Each carbon brush of this 30 V motor sits in an insulating sleeve that opens on the motor's outside. I need the piece that closes it. A lab technician takes it out with a screwdriver to change the brush, so it has to survive many turns.

The sleeve's mouth is threaded M10 × 0.75, 4.5 mm deep. Measured inward from the mouth, a live brass terminal lies at 3 mm, resting on a brass flange; your piece must press it there, because 35 A peaks pass through that contact. The brush spring adds 1.8 N from below. Nothing may stand above the mouth or be live to the touch. It gets hot beside the brush, and conductive dust collects inside. There are two per motor, so 1,000 a year.

A finger or a tool can touch this piece while the terminal under it is live, so it must insulate. Phenolic laminate does, and it doesn't soften in the heat beside the brush as many thermoplastics would. At 1,000 a year it is turned from rod and threaded, with no mould to pay for.

The thickness is 3 mm, so the cap is flush with the mouth just as it clamps the terminal. After a 0.5 mm lead-in at the inner end and a 0.3 mm chamfer outside, about three full turns of M10 × 0.75 remain, which is ample for a hand-tightened cap.

The screwdriver slot is 6.5 mm long and closed at both ends. It therefore doesn't cut the thread, and the blade can't slip out sideways on to the housing. At 1.2 mm deep it leaves 1.8 mm of solid material over the terminal.

CAD program (build123d, mm):

```python
"""Brush cap. z = 0 is its inner face, on the terminal; z points outward, and the slotted face at CAP_L is flush with the sleeve's mouth."""

from build123d import *

LEAD_IN, EDGE = 0.5, 0.3
CAP_D = 10
CAP_SLOT_L = 6.5
CAP_SLOT_W = 1.2
CAP_SLOT_DEPTH = 1.2
CAP_L = 3
CAP_OUT = [(CAP_D, 0, LEAD_IN), (CAP_D, CAP_L, EDGE)]


def chamfered(contour):
    """A turned contour as (radius, z) points, with its chamfers worked out."""
    corners, points = [Vector(d / 2, z) for d, z, *_ in contour], []
    for k, (_, _, *size) in enumerate(contour):
        here = corners[k]
        if not size:
            points.append(here)
            continue
        for neighbour in (corners[k - 1], corners[(k + 1) % len(corners)]):
            points.append(here + (neighbour - here).normalized() * size[0])
    return [(point.X, point.Y) for point in points]


def section_points(outside, inside=None):
    """The closed half section of a turned piece: up along the outside, and down along the bore, or along the axis if it is solid."""
    inside = inside or [(0, outside[0][1]), (0, outside[-1][1])]
    return chamfered(outside + inside[::-1])


def half_section(outside, inside=None):
    with BuildSketch(Plane.XZ) as section:
        with BuildLine():
            Polyline(section_points(outside, inside), close=True)
        make_face()
    return section.sketch


with BuildPart() as cap:
    revolve(half_section(CAP_OUT), Axis.Z)
    with BuildSketch(Plane.XY.offset(CAP_L)):
        SlotOverall(CAP_SLOT_L, CAP_SLOT_W)
    extrude(amount=-CAP_SLOT_DEPTH, mode=Mode.SUBTRACT)

result = cap.part
```
